The base carries the microscope's pillar and stage and houses its electrics; 3,000 a year. Coordinates are in mm from the optical axis (x right, y rear) and the lower rim; deck at z 30.
- Glass plate, 95 x 4.9, flush, lit through 70; an M4 screw at z 26.8 locks its front rim. Freed, it must tip out by hand.
- Pillar at (0,128): 29 flange above, M12 nut below, 35 N centred up to 128 forward.
- Turning clip plugs, 7.46 x 9, at (±33,70).
- Switch cut-out 13 x 19.2 at (51,107); cord hole 7 at (-28,84); 8 socket, rear, z 13.5.
- Boards under z 4.6, M3 at (±76.7,82.8), (±88.1,40.3); thumb wheels 34 x 3.4 at (±80.5,61), z 13.5, reached from the sides.
- Bottom plate, with 5 mm drain holes under the light hole's rim at (±24.7,±24.7); M3 foot screws at (±94,-29), (±52,133).
Bench space is 260 x 350. Spills and 70% ethanol reach it.

Two things shape the base: a pillar that loads it with up to 35 N x 0.128 m = 4.5 N·m, and a stage that gets wet. I die-cast it in aluminium A380. At 3,000 a year that pays, as one shot forms recess, bosses and ribs, and only holes are left to machine. Walls are 3 mm, with 2 degrees of draft outside.

The pillar stands on a 6 mm pad inside a 37 mm ring. Ribs 12 mm deep tie this to the stage recess and the side walls.

The recess is 95.4 mm across, 0.2 mm clear of the glass all round. Behind y = 36.5 its ledge lies 1.3 mm lower. Pressing the plate's rear edge therefore lifts the front by 1.3 x 84 / 11 = 10 mm. A 116 mm dish falls 0.5 mm toward the recess, so spills drip from the light hole's rim. Up to 0.6 ml stays on the lower ledge until it is wiped out.

Clip holes are reamed to 7.5 mm, so the plugs turn and lift out. Side slots of 24 x 4.6 mm leave 0.6 mm above and below the wheels.

CAD program (CadQuery, mm):

```python
"""Base."""

from math import cos, radians, sin, sqrt, tan
import cadquery as cq

UP = (0, 0, 1)
DOWN = (0, 0, -1)
BACK = (0, 1, 0)
SIDES = (1, -1)  # right, left
COARSE = {2: 0.4, 2.5: 0.45, 3: 0.5, 4: 0.7, 5: 0.8, 6: 1, 8: 1.25, 12: 1.75}


def spot(place, x=0, y=0, z=0):
    return (place * cq.Location((x, y, z))).toTuple()[0]


BASE_H = 30
BASE_WALL = 3
BASE_DRAFT = 2
BASE_FRONT, BASE_REAR, BASE_CORNER = -68, 162, 24
BASE_SIDE = (118, -39), (97, 62), (63, 155)  # front corner, middle of the side, rear corner
CROWN_R, CROWN_Z, CROWN_TILT, BASE_EDGE = 380, 33.4, 3, 4  # the top falls to the front corners on a leaning arc
FEET = [(s * x, y) for x, y in ((94, -29), (52, 133)) for s in SIDES]
STAGE_D = 95
STAGE_T = 4.9
LIGHT_D = 70
TIP_Y, TIP_SINK = 36.5, 1.3  # behind this line the ledge is sunk, so that the plate tips up when its rear edge is pressed
DISH_D = 116
DISH_SINK = 0.5
LOCK_Z = 26.8
LOCK_L = 10
CLIP_AT = (33, 70)
PLUG_D = 7.5
PLUG_L = 9
SWITCH_AT = (51, 107)
SWITCH_HOLE = (13, 19.2)
CORD_AT = (-28, 84)
CORD_HOLE = 7
JACK_Z = 13.5
DIMMER_AT = (80.5, 61)
DIMMER_TURN = 15
WHEEL_D = 34
WHEEL_T = 3.4
WHEEL_Z = 11.8
SLOT = (24, 4.6)
BOARD_T = 1.6
BOARD_Z = 3
BOARD_HOLES = [(2, 22), (2, -22)]
PILLAR_Y = 128
PAD_T = 6


def dimmer(side):
    turn = 90 - side * (90 - DIMMER_TURN)
    return cq.Location(cq.Vector(side * DIMMER_AT[0], DIMMER_AT[1], 0), cq.Vector(0, 0, 1), turn)


JACK = (0, BASE_REAR - JACK_Z * tan(radians(BASE_DRAFT)), JACK_Z)
JACK_IN = (0, -cos(radians(BASE_DRAFT)), -sin(radians(BASE_DRAFT)))


def boss(d, start, end, at=((0, 0),), taper=0, on="XY"):
    """Round bosses or holes, d across at start."""
    return (
        cq.Workplane(on)
        .workplane(offset=start)
        .pushPoints(list(at))
        .circle(d / 2)
        .extrude(end - start, taper=taper)
    )


def drilled(at, along, d, depth, **more):
    return dict(at=tuple(at), along=tuple(along), d=d, depth=depth, **more)


def reamed(at, along, d, depth):
    return drilled(at, along, round(d - 0.2, 1), depth, ream=d)


def tapped(at, along, size, length):
    pitch = COARSE[size]
    return drilled(at, along, round(size - pitch, 2), length + 2 * pitch, tap=size, tap_depth=length)


def drill(body, holes):
    """Holes end in the drill's point; threads are plain at their major diameter."""
    for hole in holes:
        d, depth = hole.get("ream", hole["d"]), hole["depth"]
        at, along = cq.Vector(*hole["at"]), cq.Vector(*hole["along"])
        body = body.cut(cq.Solid.makeCylinder(d / 2, depth, at, along))
        if "tap" in hole:
            body = body.cut(cq.Solid.makeCylinder(hole["tap"] / 2, hole["tap_depth"], at, along))
        body = body.cut(cq.Solid.makeCone(hole["d"] / 2, 0, 0.3 * hole["d"], at + along * depth, along))
    return body


BASE_HOLES = [
    *[tapped((x, y, 0), UP, 3, 8) for x, y in FEET],
    *[tapped(spot(dimmer(s), x, y, BOARD_Z + BOARD_T), UP, 3, 8) for s in SIDES for x, y in BOARD_HOLES],
    *[reamed((s * CLIP_AT[0], CLIP_AT[1], BASE_H), DOWN, PLUG_D, 12) for s in SIDES],
    drilled((0, PILLAR_Y, BASE_H), DOWN, 12.2, 8),
    drilled((*CORD_AT, BASE_H), DOWN, CORD_HOLE, 5),
    tapped((0, -STAGE_D / 2 - LOCK_L + 1, LOCK_Z), BACK, 4, LOCK_L + 0.5),
    drilled(JACK, JACK_IN, 8.2, 5),
]


def base_outline(inset=0):
    """Four flat arcs, with round corners."""
    front, side, rear = BASE_SIDE
    left = [(-x, y) for x, y in BASE_SIDE]
    plan = cq.Sketch().rect(400, 400)
    for points in (BASE_SIDE, left, (left[0], (0, BASE_FRONT), front), (left[2], (0, BASE_REAR), rear)):
        arc = cq.Edge.makeThreePointArc(*[cq.Vector(x, y, 0) for x, y in points])
        turn = 180 if points is BASE_SIDE else 0
        centre = cq.Location(arc.arcCenter(), cq.Vector(0, 0, 1), turn)
        plan = plan.push([centre]).circle(arc.radius() - inset, mode="i").reset()
    return plan.vertices().fillet(BASE_CORNER - inset).reset()


def base_form(inset=0):
    """The outside of the base or, with an inset, the room within it."""
    crown = (
        cq.Workplane("XY")
        .cylinder(500, CROWN_R - inset)
        .rotate((0, 0, 0), (1, 0, 0), CROWN_TILT - 90)
        .translate((0, 0, CROWN_Z - CROWN_R))
    )
    return (
        cq.Workplane("XY")
        .placeSketch(base_outline(inset))
        .extrude(BASE_H - inset, taper=BASE_DRAFT)
        .intersect(crown)
        .faces()
        .filter(lambda f: abs(f.normalAt().z) < 0.1)
        .edges()
        .filter(lambda e: e.BoundingBox().zmin > 5)
        .fillet(max(BASE_EDGE - inset, 1.5))
        .cut(boss(STAGE_D + 0.4 + 2 * inset, BASE_H - STAGE_T - inset, BASE_H + 1, taper=-BASE_DRAFT))
    )


def base_room():
    """The room within the base, less its bosses and ribs."""
    boards = [spot(dimmer(s), *at)[:2] for s in SIDES for at in BOARD_HOLES]
    clips = [(s * CLIP_AT[0], CLIP_AT[1]) for s in SIDES]
    room = (
        base_form(BASE_WALL)
        .cut(boss(6.5, 0, BASE_H, FEET, -1.5))
        .cut(boss(6, BOARD_Z + BOARD_T, BASE_H, boards, -1.5))
        .cut(boss(12.5, BASE_H - PLUG_L, BASE_H, clips, -3))
        .cut(boss(37, BASE_H / 2, BASE_H, [(0, PILLAR_Y)], -1.5))
    )

    # the ribs thicken upwards by their draft
    rib_h, rib_l = BASE_H / 2, PILLAR_Y - 45
    flare = rib_h * tan(radians(1.5))
    for s in SIDES:
        side_rib = (
            cq.Workplane("XY", origin=(0, PILLAR_Y, BASE_H / 2))
            .polyline([(0, -1), (s * 95, 9), (s * 95, 11), (0, 1)])
            .close()
            .workplane(offset=rib_h)
            .polyline([(0, -1 - flare), (s * 95, 9 - flare), (s * 95, 11 + flare), (0, 1 + flare)])
            .close()
            .loft(ruled=True)
        )
        front_rib = (
            cq.Workplane("XY", origin=(s * 12, PILLAR_Y - rib_l / 2, BASE_H / 2))
            .rect(2, rib_l)
            .workplane(offset=rib_h)
            .rect(2 + 2 * flare, rib_l + 2 * flare)
            .loft(ruled=True)
        )
        room = room.cut(side_rib).cut(front_rib)

    lock_y = -STAGE_D / 2 - BASE_FRONT
    lock_rib = cq.Workplane("XY", origin=(-5, BASE_FRONT, LOCK_Z - 4)).box(
        10, lock_y, BASE_H - LOCK_Z + 4, centered=False
    )
    lock_block = cq.Workplane("XY", origin=(0, BASE_FRONT, LOCK_Z - 8)).box(15, 28, 20, centered=(True, True, False))
    return (
        room.union(boss(33, BASE_H / 2, BASE_H - PAD_T, [(0, PILLAR_Y)], 2))
        .cut(lock_rib)
        .cut(lock_block)
    )


def tip_ledge():
    """The sunk part of the ledge, behind the tipping line."""
    draft = TIP_SINK * tan(radians(BASE_DRAFT))
    r, y = STAGE_D / 2 + 0.2, TIP_Y
    low_r, low_y = r - draft, y + draft
    x, low_x = sqrt(r**2 - y**2), sqrt(low_r**2 - low_y**2)
    return (
        cq.Workplane("XY", origin=(0, 0, BASE_H - STAGE_T))
        .moveTo(-x, y)
        .threePointArc((0, r), (x, y))
        .close()
        .workplane(offset=-TIP_SINK)
        .moveTo(-low_x, low_y)
        .threePointArc((0, low_r), (low_x, low_y))
        .close()
        .loft(ruled=True)
    )


def base_casting():
    dish = (
        cq.Workplane("XZ")
        .polyline(
            [
                (0, BASE_H - DISH_SINK),
                (STAGE_D / 2, BASE_H - DISH_SINK),
                (DISH_D - STAGE_D / 2, BASE_H + DISH_SINK),
                (0, BASE_H + DISH_SINK),
            ]
        )
        .close()
        .revolve(360, (0, 0, 0), (0, 1, 0))
    )
    switch = cq.Workplane("XY", origin=(*SWITCH_AT, BASE_H)).box(*SWITCH_HOLE, 2 * BASE_WALL + 2)
    base = (
        base_form()
        .cut(base_room())
        .cut(dish)
        .cut(boss(LIGHT_D, BASE_H - STAGE_T - BASE_WALL, BASE_H))
        .cut(tip_ledge())
        .cut(switch)
    )
    for window in base_windows():
        base = base.cut(window)
    return base


def base_windows(reach=8):
    """The two wheel slots and the lock screw's scoop."""
    windows = []
    for s in SIDES:
        x, y, z = spot(dimmer(s), WHEEL_D / 2 - 2.5, 0, WHEEL_Z + WHEEL_T / 2)
        windows.append(cq.Workplane("XY", origin=(x + s * reach / 2, y, z)).box(reach + 14, *SLOT))
    windows.append(boss(9, STAGE_D / 2 + LOCK_L - 1, reach - BASE_FRONT, [(0, LOCK_Z)], -3, on="XZ"))
    return windows


result = drill(base_casting(), BASE_HOLES)
```
